- Housing for the ankle drive of a glass-climbing robot; it joins that drive to the foot's neck. 20 a year.
- Datum: joint axis z; z = 0 is the seam to the turning half, which needs 0.5 mm clearance.
- Drive: 119.8 diameter with an O-ring up to z = 15, then 90 diameter. Eight M5 screws on a 100 circle pull it against a face at z = 15; four more heads, 8.5 across, share that circle at 0, 90, 180 and 270° from x, and all twelve are evenly spaced.
- Cover: seats at z = 112, plug 109.8 with O-ring, twelve M4 screws on a 118 circle.
- Neck: along +x at z = 47, mouth at x = 66, bore 69.7 square with R6 corners. A 1.5 mm O-ring in a 2 mm chamfer round that mouth seals against the housing's face at x = 66. M6 screws come through its ±y walls at x = 80, z = 29, 47 and 65. Gland collars of 19.6 (+z side) and 15.6 (-z side) enter at x = 80.
- Conduit fitting: 85° from x, z = 62, liner 47.6, four M3 on a 46 square.
- Rope eye: M12 x 18, opposite the neck, z = 47.
- Moments to 562 Nm; rain outside, lines pass from drum to neck.

Five interfaces look five ways, so I mill it in one piece from 6061-T6 billet; at 20 a year a casting pattern would not pay back. The outside is 130 mm across.

An 8 mm bulkhead from z = 15 to 23 takes the drive's screws, with 10 mm holes for the four extra heads. Behind it the bore opens to 124, which leaves a 3 mm wall. From z = 98 it closes to 110, so the cover's M4 threads have metal round them. Both mouths have 30° cones that squeeze the O-rings gently on the way in.

The neck plug is 69.6 square and 28 long. Its ±y walls are 8.8 mm thick for the M6 threads, the other two only 3.8 mm, where the gland collars pass. A 52 mm square window lets the lines through into the drum.

The eye's lug gives its M12 thread 17 mm of length. Lugs and neck blend into the drum with 10 mm radii.

The part in build123d (millimetres):

```python
"""Upper ankle drum."""

from collections import namedtuple
from math import cos, hypot, radians, sin, tan
from build123d import *

OFFSET = 47  # from a drum's seam to the middle of its link or neck
EDGE = 0.5  # lead-in on bores and spigots
SEAL_LEAD, CASE_LEAD, COVER_LEAD = 30, 2.5, 2  # angle and lengths of the cones that squeeze the O-rings of drive and cover on their way in
DRUM = 130
SEAM = 0.5
DRUM_BORE, DRUM_MOUTH = 124, 110
MOTOR_END = 112
BULKHEAD, BULKHEAD_BORE = (15, 23), 91  # the drive is screwed to it
RIM = 98  # from here on the wall is thick for the cover's screws
COVER_PCD = 118
COVER_SCREWS = 12
TUBE = 76.2
SHOULDER, SPIGOT_L = 66, 28  # from the drum's axis to the neck's mouth, and on into the neck
SPIGOT, SPIGOT_R, HOLLOW, HOLLOW_R = 69.6, 6, (52, 62), 7  # its walls are thick where they have threads
SPIGOT_SCREWS = (-18, 0, 18)
DRAIN = 6
HOLLOW_DRAINS = (71, 24)
BLEND = 10  # between a drum and what stands on it
EYE_LUG, EYE_SEAT = 32, 79
PORT_PAD, PORT_SEAT, PORT_Z, PORT_ANGLE = 58, 68, 62, 85  # where the upper ankle takes its hose
HOLE = 48
FITTING_SCREWS = 46
GLAND, AIR_GLAND = 20, 16  # their holes, one line in each; the bus plug, 19 across its corners, passes every hole on its cable's way
CASE = 120
SPLINE_PCD = 100
SPLINE_SCREWS = 12
G18, G18_PITCH = 9.73, 0.907  # ISO 228 G1/8
PITCH = {3: 0.5, 4: 0.7, 5: 0.8, 6: 1, 12: 1.75, 14: 1, 16: 1.5, 20: 1.5, G18: G18_PITCH}
UP = (Align.CENTER, Align.CENTER, Align.MIN)
DOWN = (Align.CENTER, Align.CENTER, Align.MAX)
Holes = namedtuple("Holes", "face spots d depth kind head sink", defaults=("through", None, None))


def ring(pcd, count, start=0):
    return [(pcd / 2 * cos(radians(start + 360 * k / count)), pcd / 2 * sin(radians(start + 360 * k / count))) for k in range(count)]


def corners(x, y, at=(0, 0)):
    return [(at[0] + a * x / 2, at[1] + b * y / 2) for a, b in ((1, 1), (-1, 1), (-1, -1), (1, -1))]


def top(z):
    return Plane.XY.offset(z)


def under(z):
    return Plane((0, 0, z), x_dir=(1, 0, 0), z_dir=(0, 0, -1))


def side(angle, reach, z=0):
    """A face that looks away from the z axis; its y is z."""
    out = Vector(cos(radians(angle)), sin(radians(angle)), 0)
    return Plane(out * reach + Vector(0, 0, z), x_dir=(-out.Y, out.X, 0), z_dir=out)


def drill(*groups):
    for h in groups:
        with Locations(*[h.face.location * Pos(*spot) for spot in h.spots]):
            Cylinder(h.d / 2, h.depth, align=DOWN, mode=Mode.SUBTRACT)
            if h.kind == "tap":
                Cylinder(round(h.d - PITCH[h.d], 1) / 2, h.depth + 3 * PITCH[h.d], align=DOWN, mode=Mode.SUBTRACT)
            if h.kind == "ream":
                Cylinder(round(h.d - 0.2, 1) / 2, h.depth + 1, align=DOWN, mode=Mode.SUBTRACT)
            if h.head:
                Cylinder(h.head[0] / 2, h.head[1], align=DOWN, mode=Mode.SUBTRACT)
            if h.sink:
                Cone(h.d / 2, h.sink / 2, (h.sink - h.d) / 2, align=DOWN, mode=Mode.SUBTRACT)


def bore(steps):
    """The half section of a stepped bore, from its (diameter, z) corners."""
    with BuildSketch(Plane.XZ) as half:
        Polygon((0, steps[0][1]), *[(d / 2, z) for d, z in steps], (0, steps[-1][1]), align=None)
    return half.sketch


def square(size, radius, plane):
    with BuildSketch(plane) as face:
        RectangleRounded(size, size, radius)
    return face.sketch


def hollow(plane):
    """A spigot's inside; the walls with the threads lie along the plane's x."""
    with BuildSketch(plane) as face:
        RectangleRounded(*HOLLOW, HOLLOW_R)
    return face.sketch


def lead_in(d, length):
    """The mouth of the cone before a bore that an O-ring enters."""
    return d + 2 * length * tan(radians(SEAL_LEAD))


def lug(width, reach, angle=0, z=0):
    """The drum's circle with a block on it, blended in."""
    with BuildSketch(top(z)) as face:
        Circle(DRUM / 2)
        Rectangle(reach, width, align=(Align.MIN, Align.CENTER), rotation=angle)
        fillet([v for v in face.vertices() if abs(hypot(v.X, v.Y) - DRUM / 2) < 0.01 and v.X * cos(radians(angle)) + v.Y * sin(radians(angle)) > 40], BLEND)
    return face.sketch


SPLINE_SPOTS = ring(SPLINE_PCD, SPLINE_SCREWS)
SHORT_SPOTS = SPLINE_SPOTS[::3]  # these four hold the drive together on the bench
LONG_SPOTS = [spot for spot in SPLINE_SPOTS if spot not in SHORT_SPOTS]  # these also hold it in its housing
COVER_SPOTS = ring(COVER_PCD, COVER_SCREWS, 15)
CASE_MOUTH, COVER_MOUTH = [(lead_in(CASE, CASE_LEAD), SEAM), (CASE, SEAM + CASE_LEAD)], [(DRUM_MOUTH, MOTOR_END - COVER_LEAD), (lead_in(DRUM_MOUTH, COVER_LEAD), MOTOR_END)]
MOTOR_ROOM = [*CASE_MOUTH, (CASE, BULKHEAD[0]), (BULKHEAD_BORE + 2 * EDGE, BULKHEAD[0]), (BULKHEAD_BORE, BULKHEAD[0] + EDGE), (BULKHEAD_BORE, BULKHEAD[1]),
              (DRUM_BORE, BULKHEAD[1]), (DRUM_BORE, RIM), (DRUM_MOUTH, RIM), *COVER_MOUTH]
BULKHEAD_HOLES = [Holes(under(BULKHEAD[0]), LONG_SPOTS, 5.5, BULKHEAD[1] - BULKHEAD[0]), Holes(under(BULKHEAD[0]), SHORT_SPOTS, 10, BULKHEAD[1] - BULKHEAD[0])]
COVER_THREADS = Holes(top(MOTOR_END), COVER_SPOTS, 4, 10.5, "tap")
MOTOR_HOLES = [*BULKHEAD_HOLES, COVER_THREADS]
SPIGOT_MID, (SPIGOT_WALL, THIN_WALL) = SHOULDER + SPIGOT_L / 2, [(SPIGOT - size) / 2 for size in HOLLOW]
SPIGOT_THREADS = [Holes(side(a, SPIGOT / 2, OFFSET), [(-SPIGOT_MID * sin(radians(a)), z) for z in SPIGOT_SCREWS], 6, SPIGOT_WALL + 2, "tap through") for a in (90, 270)]
SPIGOT_WAYS = [Holes(face, [(SPIGOT_MID, 0)], d + 0.5, THIN_WALL) for face, d in ((top(OFFSET + SPIGOT / 2), GLAND), (under(OFFSET - SPIGOT / 2), AIR_GLAND))]  # the glands' collars line them
HOLLOW_FLOOR = {"ankle": 65, "knee": HOLLOW_DRAINS[0] - DRAIN / 2, "output": 65}  # from the axis to the floor of the plug's hollow; this housing takes "ankle"
WINDOW_FLOOR = 53  # an ankle drum opens into its closed neck
EYE_THREAD = Holes(side(180, EYE_SEAT, OFFSET), [(0, 0)], 12, EYE_SEAT - DRUM_BORE / 2 + 1, "tap through")
PORT_FACE = side(PORT_ANGLE, PORT_SEAT, PORT_Z)
FITTING_SPOTS = corners(FITTING_SCREWS, FITTING_SCREWS)
PORT_HOLES = [Holes(PORT_FACE, [(0, 0)], HOLE, 13), Holes(PORT_FACE, FITTING_SPOTS, 3, 6, "tap")]


def spigot(face):
    """The square plug that goes into a tube or neck, standing on that face."""
    with BuildPart(mode=Mode.PRIVATE) as plug:
        extrude(square(SPIGOT, SPIGOT_R, face), SPIGOT_L)
        chamfer(plug.faces().sort_by(Axis(face.origin, face.z_dir))[-1].edges(), 2 * EDGE)
    return plug.part


EYE_BLOCK, PORT_BLOCK = (EYE_LUG, EYE_SEAT, 180, OFFSET), (PORT_PAD, PORT_SEAT, PORT_ANGLE, PORT_Z)
end = MOTOR_END
floor = HOLLOW_FLOOR["ankle"]
rooms = [MOTOR_ROOM]
holes = [*MOTOR_HOLES, EYE_THREAD, *SPIGOT_WAYS, *PORT_HOLES]
lugs = [EYE_BLOCK, PORT_BLOCK]
window = True

with BuildPart() as half:
    with Locations((0, 0, SEAM)):
        Cylinder(DRUM / 2, end - SEAM, align=UP)
    for width, reach, angle, z in ((TUBE, SHOULDER, 0, OFFSET), *lugs):
        extrude(lug(width, reach, angle, z), width / 2, both=True)
    add(spigot(side(0, SHOULDER, OFFSET)))
    extrude(hollow(side(0, floor, OFFSET)), SHOULDER + SPIGOT_L - floor, mode=Mode.SUBTRACT)
    if window:
        extrude(square(HOLLOW[0], HOLLOW_R, side(0, WINDOW_FLOOR, OFFSET)), floor - WINDOW_FLOOR, mode=Mode.SUBTRACT)
    for room in rooms:
        revolve(bore(room), Axis.Z, mode=Mode.SUBTRACT)
    drill(*SPIGOT_THREADS, *holes)

result = half.part
```
